The kick panel of a vending machine must come off for service. Two of these parts hold its top edge to the steel front frame.

- The panel has a 1.21 mm lid. Its underside is the height datum, the frame's front face the depth datum.
- A 4.2 x 9.5 tapping screw (pitch 1.4 mm) comes down through the lid 26 mm ahead of the frame.
- The panel's front wall is 44.8 mm ahead of the frame.
- At one place, a hinge plate begins 11 mm to the left of the screw and an air opening in the frame 17 mm to the right. At the other, the opening begins 16 mm to the left.
- The frame offers flat sheet, 1.9 mm thick, for at least 50 mm below the lid.
- Carries half of a 2 kg panel, and kicks.
- 2,000 a year; one shape for both places.

An angle suits this: one leg down the frame, one forward under the lid. The screw's pitch sets the sheet. In 1.21 mm it would not find one full turn; in 1.9 mm it finds 1.9 / 1.4 = 1.4. The hole is a 3.3 mm pilot, 26 mm ahead of the frame.

The forward leg is 35 mm long, which leaves 9 mm beyond the screw and stays about 10 mm clear of the panel's front. The other leg runs 30 mm down the frame, for the welds that take the kicks. A width of 16 mm, even about the screw, leaves 3 mm to the hinge plate at the tighter place, so a single shape serves both.

It is laser-cut from galvanised steel, folded once with an inside radius of 1.9 mm, welded to the frame and powder coated with the cabinet.

The model, in CadQuery:

```python
"""Plinth bracket."""

import cadquery as cq

MID = 1.9
PILOT = 3.3  # for tapping screws 4.2
FRONT = 46
WIDTH = 16

# Sheet folded about the x axis with an inside radius of MID
bracket = (
    cq.Workplane("YZ")
    .polyline([(0, -30), (0, 0), (-35, 0), (-35, -MID), (-MID, -MID), (-MID, -30)])
    .close()
    .extrude(WIDTH / 2, both=True)
    .edges(cq.selectors.NearestToPointSelector((0, -MID, -MID)))
    .fillet(MID)
    .edges(cq.selectors.NearestToPointSelector((0, 0, 0)))
    .fillet(2 * MID)
)

pilot = cq.Workplane("XY", origin=(0, 20 - FRONT, 0)).circle(PILOT / 2).extrude(6, both=True)

result = bracket.cut(pilot)
```
